- Keeps neighbouring balls of a slewing bearing from rubbing on each other.
- Balls: 46 of 20 mm on a 340 mm circle, one spacer between each pair. Ball centres are 23.2 mm apart, so the gap is 3.2 mm at its narrowest.
- Raceway: a round channel about 20.4 mm high; the spacer must run in it without jamming.
- Balls and spacers go in by turns through a 22 mm hole. For the last ball, the others must be able to close up.
- Slow turning, 2.3 rpm at most, in grease, at -20 to +70 °C. The balls carry the load; the spacer is only pushed along.
- 27,600 a year.

With only a push to carry and 27,600 needed a year, this is a moulding: PA6, which slides well on greased steel.

It is a ring 18 mm across and 8 mm long, with a spherical dish in each end. The dishes let it reach round the balls, so it stays centred between them though the gap is only 3.2 mm. At 18 mm it clears the raceway by about 1.2 mm above and below, and passes the filling hole.

The 10.5 mm hole takes away the thin middle, where only 3 mm would be left between the dishes. At the hole's edge the wall is 6 mm.

The dishes have a radius of 10.08 mm, 0.08 mm more than the balls. With their middle gone, a ball meets them at the hole's edge, which leaves 0.094 mm of play along the row at each dish. Over the full circle that adds up to 46 × 2 × 0.094 = 8.6 mm. The row can close up for the last ball, and the nylon has room to swell.

The outside tapers by 1.2° from a parting line in the middle, so both ends are alike.

The model, in build123d:

```python
"""Spacer."""

import math
from build123d import *

RACE_R = 170
BALL_D = 20
BALLS = 46
SPACER_D, SPACER_L, SPACER_HOLE, SPACER_PLAY = 18, 8, 10.5, 0.08
DRAFT = 1.2
UP = (Align.CENTER, Align.CENTER, Align.MIN)


def tan(degrees):
    return math.tan(math.radians(degrees))


BALL_STEP = 360 / BALLS

with BuildPart() as spacer:
    Cone(SPACER_D / 2, SPACER_D / 2 - SPACER_L / 2 * tan(DRAFT), SPACER_L / 2, align=UP)
    Cylinder(SPACER_HOLE / 2, SPACER_L, mode=Mode.SUBTRACT)
    with Locations((0, 0, RACE_R * math.sin(math.radians(BALL_STEP / 2)))):
        Sphere(BALL_D / 2 + SPACER_PLAY, rotation=(90, 0, 0), mode=Mode.SUBTRACT)
    mirror(about=Plane.XY)

result = spacer.part
```
